- Arm of a folding quadcopter; it joins the pivot sleeve to the motor mount and carries the motor's leads inside.
- Datum: the tube's root, which butts on a shoulder in the sleeve. The sleeve's bore is 16.1 mm and its mouth is at 23.5 mm. A horizontal M2.5 screw crosses at 18.5 mm.
- The rotor axis is vertical, at 208 mm. Two clamps for 16 mm tube, 6 mm wide, are centred at 181 and 235 mm. The inner one has an upright 2 mm pin that sets the mount level.
- Three leads with 5 mm plugs enter between the clamps, from the side.
- Folded, the next piece is 239.8 mm from the root.
- Load: 40 N upward at the rotor.
- The same piece should serve left and right. 600 a year.

At the sleeve's mouth the moment is 40 N x 184.5 mm, or 7.4 N m. A 16 x 14 mm tube has a section modulus of 166 mm³, so it sees 44 MPa. Carbon-fibre phenolic laminate keeps it light, and the 14 mm bore leaves 5.7 mm beside the cross screw for a plug.

Bought tube is sawn to 239 mm. That gives the outer clamp full support and stays 0.8 mm short of the next piece when folded.

One jig drills all the holes, since their angles set the motor upright. The 2.6 mm cross hole and the 9 mm lead hole, at 196 mm, lie on the sides, near the neutral plane of bending. The 2.1 mm hole for the levelling pin goes through both top and bottom. Turned over, the tube therefore fits the other side of the aircraft.

The model, in build123d:

```python
"""Rear arm tube, along z from its root at z = 0. On the aircraft it lies level, with y upright; the lead hole faces +x, to the side."""

from build123d import *

TUBE_D, TUBE_BORE = 16, 14
REAR_TUBE = 239
TUBE_START = 3  # from the pivot
TUBE_TIP = 31  # beyond the rotor axis
CROSS_HOLE_D = 2.6  # close on the cross screw, as it sets the rotor axis upright
LEAD_HOLE_D, LEAD_HOLE_AT = 9, -12  # from the rotor axis: the motor leads enter on the side that lies outward when folded
CROSS_AT = 21.5
MOUNT_SCREWS = (54, 22)
CLOCK_HOLE_D = 2.1  # in the tube: the pin sets the mount level and keeps it from rolling or walking off


def tube(outside, bore, length):
    with BuildPart() as pipe:
        with BuildSketch():
            Circle(outside / 2)
            Circle(bore / 2, mode=Mode.SUBTRACT)
        extrude(amount=length)
    return pipe.part


def tube_holes(length):
    """Along an arm tube from its root: the cross screw, the clocking pin and the motor leads."""
    rotor = length - TUBE_TIP
    return CROSS_AT - TUBE_START, rotor - MOUNT_SCREWS[0] / 2, rotor + LEAD_HOLE_AT


length = REAR_TUBE

cross, clock, leads = tube_holes(length)
with BuildPart() as pipe:
    add(tube(TUBE_D, TUBE_BORE, length))
    with Locations((0, 0, cross)):
        Cylinder(CROSS_HOLE_D / 2, 2 * TUBE_D, rotation=(0, 90, 0), mode=Mode.SUBTRACT)
    with Locations((0, 0, clock)):
        Cylinder(CLOCK_HOLE_D / 2, 2 * TUBE_D, rotation=(90, 0, 0), mode=Mode.SUBTRACT)
    with Locations((TUBE_D / 2, 0, leads)):
        Cylinder(LEAD_HOLE_D / 2, TUBE_D, rotation=(0, 90, 0), mode=Mode.SUBTRACT)

result = pipe.part
```
